We need the legs that hold two anti-tip rollers under the nose of a 32 kg wheeled robot. The rollers normally hang clear of the floor and only touch when someone pushes the robot forward.

Datum: the underside of the 10 mm chassis plate, midway between two 6.6 mm holes that lie 24 mm apart fore and aft. M6 × 20 screws come down through them. The roller's axis runs crosswise, 33 mm ahead of the datum and 71 mm below it. The roller is 32 mm across and 12 wide, and turns on an 8 × 12 shoulder screw with 11 mm of M6 thread. Its middle lies 14 mm outboard of the hole line, on the left of the robot for one leg and on the right for the other.

Allow 300 N upward on each roller, which is about half the robot's weight, doubled for the landing. The floor is 100 mm below the plate; keep the leg 15 mm off it. 1000 a year.

The leg has to reach 71 mm down and 33 mm forward, and serve either side.

It is milled from 6061 aluminium as a flat profile 16 mm thick. The roller's M6 thread goes right through, so the shoulder screw can enter from either face and one piece fits left and right. The thickness also leaves 5 mm of metal on each side of the two M6 threads in the top. Those are 12 mm deep, for the 10 mm of screw that comes through the plate.

The top is 40 mm long, and the leg tapers toward the roller. The load sits 14 mm to one side: 300 × 14 = 4.2 N m. At the roller's thread about 21 mm of width remains, which gives about 5 MPa, so stress doesn't set the size. The lower corners are rounded to 8 mm, and the foot ends 81 mm below the plate, 19 mm off the floor.

CAD program (OpenSCAD, mm):

```openscad
// Roller leg. It reaches down and forward from the chassis; one piece serves both sides.

$fn = 96;

SIDES = [-1, 1];
CASTOR_H = 100;
ROLLER_D = 32;
ROLLER_Y = -216;
ROLLER_RISE = 13;
LEG_Y = -183;
LEG_W = 16;
LEG_L = 40;
LEG_EYE_R = 10;
LEG_PITCH = 24;
CHASSIS_Z = CASTOR_H;

THREAD_D = 6;
PITCH = 1;
TAP_DRILL = 5;
THREAD_DEPTH = 12;
eps = 0.01;

ROLLER_Z = ROLLER_RISE + ROLLER_D / 2;
LEG_EYE = [ROLLER_Y - LEG_Y, ROLLER_Z - CHASSIS_Z];

// A blind thread is drilled three pitches deeper.
module tapped_blind() {
    translate([0, 0, -THREAD_DEPTH])
        cylinder(d = THREAD_D, h = THREAD_DEPTH + eps);
    translate([0, 0, -THREAD_DEPTH - 3 * PITCH])
        cylinder(d = TAP_DRILL, h = THREAD_DEPTH + 3 * PITCH);
}

// The lower corners are round, the two at the chassis stay sharp.
module side_view() {
    y = LEG_EYE[0];
    z = LEG_EYE[1];
    r = LEG_EYE_R - 2;
    hull() {
        offset(r = r) offset(delta = -r)
            polygon([
                [LEG_L / 2, 0],
                [-LEG_L / 2, 0],
                [y - 1.4 * LEG_EYE_R, z - LEG_EYE_R],
                [y + LEG_EYE_R, z - LEG_EYE_R],
                [LEG_L / 2, -LEG_L / 2]
            ]);
        polygon([[LEG_L / 2, 0], [-LEG_L / 2, 0], [0, -LEG_L / 4]]);
    }
}

module leg() {
    difference() {
        rotate([90, 0, 90])
            linear_extrude(height = LEG_W, center = true)
                side_view();

        translate([0, LEG_EYE[0], LEG_EYE[1]])
            rotate([0, 90, 0])
                cylinder(d = THREAD_D, h = LEG_W + 2 * eps, center = true);

        for (k = SIDES)
            translate([0, k * LEG_PITCH / 2, 0])
                tapped_blind();
    }
}

leg();
```
